Soil and leaves collect in the open rim of a field robot's wheel, round the nuts and the axle's end; this part covers the rim from outside and comes off by hand. Distances are from the wheel's middle plane, outward, and from its axis. Four snap studs sit on a 128 mm circle, the first 20° from the tyre valve; each offers a round face of 20 mm for bonding, 45 mm out. The axle ends 43 mm out. The rim's edge is 206 mm across and stands 41 mm out, and the tyre's side bulges beyond it, to 44 mm out at a radius of 109 mm and 51 mm out at 119 mm. The valve, 10 mm across at its cap, stands at a radius of 80 mm, reaches 64 mm out and must stay in reach of a pump. Each stud lets go at 30 N. Shocks reach 5 g, in mud and spray. Yearly need: 120.

A flat disc is enough, since the studs already hold it clear of the axle's end and the rim. It is laser-cut from 2 mm 5052-H32 and powder-coated, with no bends and no holes for screws.

Its diameter is 210 mm. That reaches 2 mm past the rim's edge, and stops 14 mm short of the radius where the tyre stands 51 mm out. A disc of 218 mm would cover more, but right behind its edge the tyre already stands 44 mm out, so the gap there would be under 1 mm, and a loaded tyre bulges further and could rub the disc or push it off. The 210 mm disc leaves over 4 mm to the unloaded tyre straight behind its edge, and just over 3 mm at the nearest point, since the tyre's side slopes outward.

The valve stands 17 mm proud of the disc, so the disc needs an opening there. An 18 mm notch runs in from the edge and ends in a half circle centred on the valve. It leaves 4 mm round the valve's cap. The nearest stud's bonding face stays about 10 mm clear of the notch, so all four bond on their full area.

The disc weighs about 0.18 kg. At 5 g it pulls with 9 N, while the four studs together hold 120 N, which a hand can still overcome.

CAD program (build123d, mm):

```python
"""Wheel disc. Snaps onto the rim, so that its notch stays over the valve however the wheel is bolted on.

Z points outward from the disc's back face, which lies 45 out from the wheel's middle plane; the valve is on +X.
"""

from build123d import *

VALVE_R = 80
DISC_D, DISC_T, DISC_NOTCH = 210, 2, 18  # past the rim's edge, but clear of the tyre's bulge
CUT = Mode.SUBTRACT
FLAT = Plane.XY
ORIGIN = [(0, 0)]


def bosses(plane, points, d, height, mode=Mode.ADD):
    with BuildSketch(plane) as sketch:
        with Locations(*points):
            Circle(d / 2)
    extrude(sketch.sketch, height, dir=plane.z_dir, mode=mode)


def slots(plane, points, length, width, depth, angle=0, mode=CUT):
    with BuildSketch(plane) as sketch:
        with Locations(*points):
            SlotOverall(length, width, rotation=angle)
    extrude(sketch.sketch, depth, dir=plane.z_dir, mode=mode)


with BuildPart() as part:
    bosses(FLAT, ORIGIN, DISC_D, DISC_T)
    slots(FLAT, [(DISC_D / 2, 0)], DISC_D - 2 * VALVE_R + DISC_NOTCH, DISC_NOTCH, DISC_T)

result = part.part
```
